The battery of our firefighting robot sits on the floor of a closed steel hull. I need the piece that carries it at each end, two per robot, 120 a year.

Take the middle of the pack's end face as datum. A foot 5 mm thick and 260 mm wide runs out 50 mm from there, its underside level with the pack's. It has two 11 mm holes for M10 × 16 screws, 30 mm out and 110 mm to either side. The floor is flat 5 mm steel plate, 390 mm wide between the hull's sides. It must not be pierced, and nobody can reach beneath the pack once it is in.

Pack and electronics weigh 77 kg together, and the robot climbs 30 degrees. Keep the pack clear of the floor, where condensation collects.

The screws come from above and the floor stays whole, so the thread has to be in this piece. I make it a flat bar of S235, laser-cut from 12 mm plate, tapped M10 twice at 220 mm spacing and welded to the floor.

The thickness follows from the screw. Through a 5 mm foot, 16 mm leave 11 mm in the thread, and the tip stops 1 mm above the floor. The same 12 mm hold the pack off the wet plate.

The bar is 50 mm wide and centred on the holes, so it starts 5 mm outside the pack's end and carries only the foot. At 320 mm long it supports the foot's whole width and leaves 35 mm to each hull side for the welding torch.

On the slope, 77 × 9.81 × sin 30° = 378 N pull along the floor. That is under 100 N for each of the four screws.

The part in FreeCAD (millimetres):

```python
"""Floor rail. The origin lies on the hull's floor, midway between the two screws: 30 mm out from the pack's end face and 12 mm below the pack's underside. Y runs across the hull, Z up."""

import FreeCAD as App
import Part
from FreeCAD import Vector

SIDES = (-1, 1)
RAIL_H = 12
BATTERY_SCREW_Y = 110

rail = Part.makeBox(50, 320, RAIL_H, Vector(-25, -160, 0))
for s in SIDES:
    rail = rail.cut(Part.makeCylinder(10 / 2, RAIL_H, Vector(0, s * BATTERY_SCREW_Y, 0)))

result = rail
Part.show(result)
```
